Each end of a brush frame needs a plate that holds the outer end of the roller's shaft. Take the brush axis as datum, on the plate's inner face, with x pointing back toward the frame.

A sealed ball bearing, 25 x 42 x 9 mm, sits on the axis, flush with the inner face. A 12 mm hexagon rod must pull out through the plate. At x 138 a rail, 10 mm thick and 72 mm wide, butts against the inner face; its end is tapped M5 at the middle and 24 mm to each side, and has 4 mm dowels 12 mm to each side. A skid fits round a nose of 36 mm radius and along the lower edge, a pipe bracket lies on the upper edge; both have 4.5 mm holes at x 7 and 43.

If the frame comes to rest on this skid, it brings up to 120 N. Wet, outdoor use; 800 a year.

Strength isn't what sizes this plate: 120 N at 138 mm is 16.6 N m, or about 2.5 MPa across the row of rail holes. The bearing is. A 10 mm plate takes its 9 mm width and keeps a 1 mm lip with a 39 mm opening, through which the rod pulls out.

I laser-cut it from 6061-T6, 181 mm long and 72 mm wide, with the 36 mm nose that the skid needs. The 41.98 mm seat and the face holes are milled in one set-up, so that the dowels place the bearing true to the rail. The dowel holes are reamed to slide; the screws pass through 5.5 mm holes.

Two slots of 72 x 12 mm take out weight at the frame's tip, where it counts most. They end short of the M4 threads in the edges for skid and bracket.

The part in CadQuery (millimetres):

```python
"""End plate.

x runs from the frame's pivot toward the brush, whose axis is at x = 235, so the brief's x is 235 less this one.
The inner face is z = 0, and z points outward.
"""

import math
import cadquery as cq

PITCH = {3: 0.5, 4: 0.7, 5: 0.8, 6: 1, 8: 1.25}
CLEAR = {3: 3.4, 4: 4.5, 5: 5.5, 6: 6.6, 8: 9}
BEARINGS = {"6001": (12, 28, 8, 17.1), "6002": (15, 32, 9, 20.4), "6905": (25, 42, 9, 30.5)}  # bore, outside, width, inner ring
DOWEL_D = 4
LEAD = 0.5  # lead-in chamfer
TIGHT = 0.02
SLIDING = 0.02
LIP_D = 39
ARM_L = 235
ARM_W = 72
ARM_T = 10
RAIL_X = 97
RAIL_SCREW_Y = (-24, 0, 24)
RAIL_DOWEL_Y = (-12, 12)
END_BACK, END_SLOT = 90, (148, 17, 72, 12)  # slots: x, y, length, width
EDGE_SCREW_X = (192, 228)


def tapped(m, depth):
    """A tapped hole's tool, with its mouth at the origin and running along -y."""
    pitch = PITCH[m]
    r = round(m - pitch + 0.04, 1) / 2
    deep = depth + 3 * pitch
    tip = deep + r / math.tan(math.radians(59))
    return (
        cq.Workplane("XY")
        .polyline([(0, 0), (m / 2, 0), (m / 2, -depth), (r, -depth), (r, -deep), (0, -tip)])
        .close()
        .revolve(360, (0, 0, 0), (0, 1, 0))
    )


SEAT_D, SEAT_DEEP = BEARINGS["6905"][1] - TIGHT, BEARINGS["6905"][2]
RAIL_SCREWS = [(RAIL_X, y) for y in RAIL_SCREW_Y]
RAIL_DOWELS = [(RAIL_X, y) for y in RAIL_DOWEL_Y]

x, y, length, width = END_SLOT
plate = (
    cq.Workplane("XY")
    .moveTo(END_BACK, -ARM_W / 2)
    .lineTo(ARM_L, -ARM_W / 2)
    .threePointArc((ARM_L + ARM_W / 2, 0), (ARM_L, ARM_W / 2))
    .lineTo(END_BACK, ARM_W / 2)
    .close()
    .extrude(ARM_T)
    .edges("|Z and <X")
    .fillet(3)
    .faces(">Z")
    .workplane(origin=(0, 0, ARM_T))
    .pushPoints([(x, -y), (x, y)])
    .slot2D(length, width)
    .cutThruAll()
    .pushPoints(RAIL_SCREWS)
    .hole(CLEAR[5])
    .pushPoints(RAIL_DOWELS)
    .hole(DOWEL_D + SLIDING)
)

# bearing seat, with a lip at the outer face
seat = (
    cq.Workplane("XZ", origin=(ARM_L, 0, 0))
    .polyline([
        (0, 0),
        (SEAT_D / 2 + LEAD, 0),
        (SEAT_D / 2, LEAD),
        (SEAT_D / 2, SEAT_DEEP),
        (LIP_D / 2, SEAT_DEEP),
        (LIP_D / 2, ARM_T),
        (0, ARM_T),
    ])
    .close()
    .revolve(360, (0, 0, 0), (0, 1, 0))
)
plate = plate.cut(seat)

# for pipe bracket and skid
for edge_x in EDGE_SCREW_X:
    edge_hole = tapped(4, 9).translate((edge_x, ARM_W / 2, ARM_T / 2))
    plate = plate.cut(edge_hole).cut(edge_hole.mirror("XZ"))

result = plate
```
